Seal the seam between a robot arm's cast tub and its plastic cover to IP54. The seam is flat. Its outline is two arcs joined by tangents: radius 112 mm round x −21 and radius 93 mm round x 545, both on the centre line.

The tub's wall is 7 mm thick and the cover's 4 mm, flush outside. Twelve M5 screws clamp them, at x/y: −88.6/±75.1, 60/±98.3, 195/±93.8, 325/±89.4, 455/±85.1 and 585.7/±73.5. At each screw the tub's wall has a lug 19 mm wide. A steel ring there, 8 mm across and 1.4 mm thick, sets the gap, and this part should keep the rings in place during assembly.

The cover comes off for service. We build 400 arms a year.

The plastic cover cannot press hard between screws up to 200 mm apart along the seam, so the seal must be soft. Foam 2 mm thick is squeezed to the 1.4 mm gap, by 30%. It is cut in one piece with a steel-rule die, so there is no joint to leak.

The band starts 0.3 mm inside the outline, so that it does not show, and ends 6 mm inside. It therefore covers the cover's whole 4 mm wall but for that edge, and stays on the tub's 7 mm.

At each screw it widens into an ear 15 mm across, which fits on the 19 mm lug. The holes are 7.8 mm, a little under the rings' 8 mm. The foam grips them while the cover is lowered.

The model, in build123d:

```python
"""Cover gasket."""

import math
from build123d import *

def tan(degrees):
    return math.tan(math.radians(degrees))


def polar(r, degrees, about=(0, 0)):
    return about[0] + r * math.cos(math.radians(degrees)), about[1] + r * math.sin(math.radians(degrees))


FOAM_T = 2
LIMITER_D = {3: 5.5, 4: 7, 5: 8}    # by screw: a steel ring in the gasket takes its preload and sets the squeeze
TAIL_X, TAIL_R, NOSE_X, NOSE_R = -21, 112, 545, 93
SCREW_INSET = 11
NOSE_SCREW_INSET = 9
SIDE_SCREWS_X, NOSE_SCREW_ANGLE, TAIL_SCREW_ANGLE = (60, 195, 325, 455), 61, 132


def disc(d, z0, z1, at=((0, 0),), mode=Mode.ADD, d1=None):
    """Upright cylinders from z0 to z1; with d1, cones that end at that diameter."""
    with Locations(*[(x, y, (z0 + z1) / 2) for x, y in at]):
        if d1 is None:
            Cylinder(d / 2, abs(z1 - z0), mode=mode)
        else:
            low, high = (d, d1) if z1 > z0 else (d1, d)
            Cone(low / 2, high / 2, abs(z1 - z0), mode=mode)


def bore(d, z0, z1, at=((0, 0),), d1=None):
    disc(d, z0, z1, at, Mode.SUBTRACT, d1)


def link(x0, r0, x1, r1, plane=Plane.XY):
    """Two circles on the x axis and the tangents between them."""
    angle = math.degrees(math.acos((r0 - r1) / (x1 - x0)))
    a, b, c, d = polar(r0, angle, (x0, 0)), polar(r0, -angle, (x0, 0)), polar(r1, -angle, (x1, 0)), polar(r1, angle, (x1, 0))
    with BuildSketch(plane) as sketch:
        with BuildLine():
            ThreePointArc(a, (x0 - r0, 0), b)
            Line(b, c)
            ThreePointArc(c, (x1 + r1, 0), d)
            Line(d, a)
        make_face()
    return sketch.sketch


def arm_plan(inset=0):
    return link(TAIL_X, TAIL_R - inset, NOSE_X, NOSE_R - inset)


SIDE_LEAN = math.degrees(math.asin((TAIL_R - NOSE_R) / (NOSE_X - TAIL_X)))


def half_width(x, inset=0):
    return (TAIL_R - inset) / math.cos(math.radians(SIDE_LEAN)) - (x - TAIL_X) * tan(SIDE_LEAN)


COVER_SCREWS = [(x, side * y, side * way) for side in (1, -1) for x, y, way in (
    (*polar(TAIL_R - SCREW_INSET, TAIL_SCREW_ANGLE, (TAIL_X, 0)), TAIL_SCREW_ANGLE),
    *((x, half_width(x, SCREW_INSET), 90 - SIDE_LEAN) for x in SIDE_SCREWS_X),
    (*polar(NOSE_R - NOSE_SCREW_INSET, NOSE_SCREW_ANGLE, (NOSE_X, 0)), NOSE_SCREW_ANGLE))]
COVER_SCREWS_XY = [p[:2] for p in COVER_SCREWS]
UP = (0, 0, 1)


def flat(plan, thickness, *drilled):
    """A flat piece on z = 0, with holes given as (diameter, points)."""
    with BuildPart() as piece:
        extrude(plan, thickness, dir=UP)
        for d, points in drilled:
            bore(d, 0, thickness, points)
    return piece.part


def frame(outer, inner, ears=(), ear_d=0):
    """A gasket's band between two outlines, with ears round its screws."""
    with BuildSketch() as sketch:
        add(outer)
        with BuildSketch(mode=Mode.SUBTRACT) as opening:
            add(inner)
            if ears:
                with Locations(*ears):
                    Circle(ear_d / 2, mode=Mode.SUBTRACT)
                fillet(opening.vertices().filter_by(lambda v: any(abs(math.dist(tuple(v)[:2], ear) - ear_d / 2) < 0.01 for ear in ears) and inner.faces()[0].outer_wire().distance_to(v) < 0.01), 1)
    return sketch.sketch


plan = frame(arm_plan(0.3), arm_plan(6), COVER_SCREWS_XY, 15)
screw = 5
points = COVER_SCREWS_XY

result = flat(plan, FOAM_T, (LIMITER_D[screw] - 0.2, points))
```
